Design the motor-side half of a quick coupling for a drone propeller that turns anticlockwise. Heights are from the motor's top face.

- Motor: a flat face 30 mm across, with a centring spigot 17.96 mm in diameter and 1 mm high, and three M2 threads at 12.1 mm radius.
- Propeller: a shank of 17.96 mm with three lugs, 27 degrees wide, 2 mm thick, reaching 13.3 mm radius, their tip corners rounded to 1.6 mm and their roots to 1.1 mm. Locked, their tops are at height 4.4. A spring lifts them with 35 N, and the shank can be pressed down by 1.3 mm.
- Press, turn by an eighth of a turn, let go.
- Lugs 32 degrees wide at 12.7 mm radius belong to the other direction and must not enter.
- Torque 0.23 N m, also in braking; thrust 15 N.
- Salt water; 6,000 a year.

Drive and braking push the lugs both ways, so a plain track with an end stop would let the propeller unscrew. Each lug therefore rises into a detent 1 mm deep that fits it closely. At 0.23 N m its flanks bear less than 5 MPa.

The ring is turned from 6061 bar, 30 mm across and 8.8 mm high, with an 18 mm bore that centres on the spigot and guides the shank. A 0.4 mm chamfer below lets it seat flat.

Entries, tracks and detents are milled from the underside. Their corners of 1.6 mm suit a 3 mm cutter. Each entry is about 28.5 degrees wide, which keeps out the 32 degree lugs.

The propeller goes in 45 degrees ahead of its seat and turns back clockwise, the way its own drag pushes it. Between the tracks enough metal remains for three sunk M2 screws. Above the locked lugs, 4.4 mm of ring holds the thrust. Anodising protects it from salt.

The part in build123d (millimetres):

```python
"""Hub CCW. The motor's top face, from which the brief counts heights, is the top of its bell, at z = 26."""

import math
from build123d import *

EDGE = 0.3
BELL_TOP = 26
HUB_D, HUB_TOP, HUB_BORE, HUB_SCREW_AT, HUB_SCREW_Z, HUB_CLEAR, HUB_COUNTERBORE = 30, 34.8, 18, 12.1, 32.6, 2.2, 4.1
HUB_CHAMFER = 0.4  # the bore's lower edge clears the radius at the root of the bell's spigot
LUGS = {1: (13.3, 27), -1: (12.7, 32)}  # by hand: radius and arc; long and narrow or short and wide, so that neither enters the other's hub
LUG_TOP = 30.4
LUG_ROOT = 1.1
LUG_CORNER = 1.6
LUG_SEAT = 82
TRACK_PLAY = (0.08, 0.1)
DETENT_PLAY = (0.08, 0.2)
ENTRY_PLAY = (0.3, 0.2)
TWIST = 45
DETENT = 1
UP = (Align.CENTER, Align.CENTER, Align.MIN)
DOWN = (Align.CENTER, Align.CENTER, Align.MAX)


def sin(angle):
    return math.sin(math.radians(angle))


def cos(angle):
    return math.cos(math.radians(angle))


def polar(radius, angle):
    return radius * cos(angle), radius * sin(angle)


HUB_SCREWS = [polar(HUB_SCREW_AT, a) for a in range(0, 360, 120)]


def lugged(core, hand, play=(0, 0), first=0, last=0):
    """A round core with the three lugs of that hand, each swept from the first angle to the last; with play, the room for them."""
    radius, arc = LUGS[hand]
    half, radius = arc / 2 + math.degrees(play[0] / (radius + core / 2)), radius + play[1]
    with BuildSketch() as shape:
        Circle(core / 2)
        for a in range(0, 360, 120):
            with BuildLine():
                tip = CenterArc((0, 0), radius, a + first - half, last - first + 2 * half)
                Polyline(tip @ 1, (0, 0), tip @ 0)
            make_face()
        for at, size in ((radius, LUG_CORNER), (core / 2, LUG_ROOT)):
            fillet([v for v in shape.vertices() if abs(math.hypot(v.X, v.Y) - at) < 1e-3 and abs(v.Y) > 1e-3], size)
    return shape.face()


def hub_pockets(hand):
    """Track, detent and entry of the bayonet, each with the height that it reaches from below. The detent fits the lug, and takes drive and brake torque on its flanks."""
    levels = ((TRACK_PLAY, 0, TWIST, LUG_TOP - DETENT), (DETENT_PLAY, 0, 0, LUG_TOP), (ENTRY_PLAY, TWIST, TWIST, HUB_TOP))
    return [(lugged(HUB_BORE, hand, play, first - LUG_SEAT, last - LUG_SEAT), top) for play, first, last, top in levels]


hand = 1

with BuildPart() as hub:
    with Locations((0, 0, BELL_TOP)):
        Cylinder(HUB_D / 2, HUB_TOP - BELL_TOP, align=UP)
    chamfer(hub.edges().filter_by(GeomType.CIRCLE), EDGE)
    for shape, top in hub_pockets(hand):
        extrude(shape.moved(Pos(0, 0, BELL_TOP)), top - BELL_TOP, dir=(0, 0, 1), mode=Mode.SUBTRACT)
    with Locations((0, 0, BELL_TOP)):
        Cone(HUB_BORE / 2 + HUB_CHAMFER, HUB_BORE / 2, HUB_CHAMFER, align=UP, mode=Mode.SUBTRACT)
    with Locations((0, 0, HUB_TOP)):
        Cone(HUB_BORE / 2, HUB_BORE / 2 + EDGE, EDGE, align=DOWN, mode=Mode.SUBTRACT)
        with Locations(*HUB_SCREWS):
            CounterBoreHole(HUB_CLEAR / 2, HUB_COUNTERBORE / 2, HUB_TOP - HUB_SCREW_Z)

result = hub.part
```
